- The lid and equipment platform of a tracked robot's hull.
- Datum: centre of the lid's underside; x along travel, y across, z up, mm.
- It rests on two hull flanges, from y ±66 outward to the walls' outer faces at ±76, over x ±114.
- M3 threads in the hull at x −57 and 75, y ±59.3.
- Hull end walls: outer faces at x ±137.5, 124 wide, tops at z −15.5. The lid should close the gap above them.
- Tracks run past at y ±84.5.
- Carries 2 kg of owner's equipment, with 3 g knocks: 59 N.
- Owners' boards have M3 holes in no common pattern.
- Comes off for battery access. Indoor and fair-weather use.
- Yearly need: 1,000, without press tools.

Boards with unknown hole patterns call for slots rather than holes. Four rows, 44 mm apart and 3.4 mm wide, let M3 screws slide across the deck. Along it, hole spacings must match the rows. A 4 mm bridge divides each row, so no slot runs the full 123 mm. The four hull screws use the outer rows, which saves separate holes.

The sheet is 1.52 mm 5052-H32, laser-cut and folded. If one 40.6 mm strip between two rows took the whole 59 N over the 132 mm span, it would see 59 × 132 / 4 / 15.6 = 125 MPa, below this alloy's yield.

Both ends fold down into 16 mm lips. They stiffen the free ends, hang 1 mm outside the hull's end walls and stop 1 mm above them. The ends narrow to 124 mm to match those walls, with 5 mm radii at the steps.

CAD program (FreeCAD, mm):

```python
"""Deck. The underside lies on z = 0 and the lips hang down."""

import math

import FreeCAD as App
import Part
from FreeCAD import Vector

DECK_L, DECK_W = 280, 152
DECK_T, DECK_BEND_R = 1.52, 1.6  # the stock gauge nearest to 1.5 mm
DECK_WIDE_L, DECK_END_W, DECK_CORNER_R = 230, 124, 5
LIP_H, LIP_CORNER_R = 16, 2
LIP_NOTCH_Y, LIP_NOTCH_W = 37, 4
SLOT_W, SLOT_PITCH, SLOT_ROWS, SLOT_SHIFT, SLOT_SPAN = 3.4, 44, 4, 9, 123
BRIDGE_Y, BRIDGE_W = -8, 4
SLOT_XS = [SLOT_SHIFT + (row - (SLOT_ROWS - 1) / 2) * SLOT_PITCH for row in range(SLOT_ROWS)]
DECK_SLOTS = [(x, y0, y1) for x in SLOT_XS for y0, y1 in ((-SLOT_SPAN / 2, BRIDGE_Y - BRIDGE_W / 2), (BRIDGE_Y + BRIDGE_W / 2, SLOT_SPAN / 2))]


def channel(width, height, thickness, radius):
    """The section of a sheet with both edges bent up, its underside on y = 0."""
    outer = radius + thickness
    x_out = width / 2
    x_in = x_out - thickness
    x_bend = x_out - outer

    def line(x0, y0, x1, y1):
        return Part.LineSegment(Vector(x0, y0, 0), Vector(x1, y1, 0)).toShape()

    def corner(side, r):
        d = r * math.sqrt(0.5)
        return Part.Arc(
            Vector(side * (x_bend + r), outer, 0),
            Vector(side * (x_bend + d), outer - d, 0),
            Vector(side * x_bend, outer - r, 0),
        ).toShape()

    return Part.Face(Part.Wire([
        line(-x_out, height, -x_out, outer),
        corner(-1, outer),
        line(-x_bend, 0, x_bend, 0),
        corner(1, outer),
        line(x_out, outer, x_out, height),
        line(x_out, height, x_in, height),
        line(x_in, height, x_in, outer),
        corner(1, radius),
        line(x_bend, thickness, -x_bend, thickness),
        corner(-1, radius),
        line(-x_in, outer, -x_in, height),
        line(-x_in, height, -x_out, height),
    ]))


def slot(x, y0, y1):
    """A cutter for one slot along y, as deep as the sheet."""
    r = SLOT_W / 2
    a, b = Vector(x - r, y0 + r, 0), Vector(x + r, y0 + r, 0)
    c, d = Vector(x + r, y1 - r, 0), Vector(x - r, y1 - r, 0)
    outline = Part.Wire([
        Part.Arc(a, Vector(x, y0, 0), b).toShape(),
        Part.LineSegment(b, c).toShape(),
        Part.Arc(c, Vector(x, y1, 0), d).toShape(),
        Part.LineSegment(d, a).toShape(),
    ])
    return Part.Face(outline).extrude(Vector(0, 0, DECK_T))


bend = DECK_T + DECK_BEND_R

section = channel(DECK_L, LIP_H, DECK_T, DECK_BEND_R)
section.Placement = App.Placement(Vector(0, -DECK_END_W / 2, DECK_T), App.Rotation(Vector(1, 0, 0), -90))
deck = section.extrude(Vector(0, DECK_END_W, 0))
lip_corners = [
    e for e in deck.Edges
    if abs(e.CenterOfMass.z - (DECK_T - LIP_H)) < 0.01 and e.Length < 2 * DECK_T
]
deck = deck.makeFillet(LIP_CORNER_R, lip_corners)

top_l = DECK_L - 2 * bend
top = Part.makeBox(top_l, DECK_END_W, DECK_T, Vector(-top_l / 2, -DECK_END_W / 2, 0))
top = top.fuse(Part.makeBox(DECK_WIDE_L, DECK_W, DECK_T, Vector(-DECK_WIDE_L / 2, -DECK_W / 2, 0))).removeSplitter()
top_corners = [
    e for e in top.Edges
    if e.BoundBox.ZLength > DECK_T / 2 and abs(e.CenterOfMass.x) < DECK_WIDE_L / 2 + 1
]
top = top.makeFillet(DECK_CORNER_R, top_corners)
deck = deck.fuse(top).removeSplitter()

cutters = [slot(x, y0, y1) for x, y0, y1 in DECK_SLOTS]
for x in (-DECK_L / 2, DECK_L / 2 - bend):
    cutters.append(Part.makeBox(bend, LIP_NOTCH_W, bend, Vector(x, LIP_NOTCH_Y - LIP_NOTCH_W / 2, DECK_T - bend)))
deck = deck.cut(cutters).removeSplitter()

result = deck
Part.show(result)
```
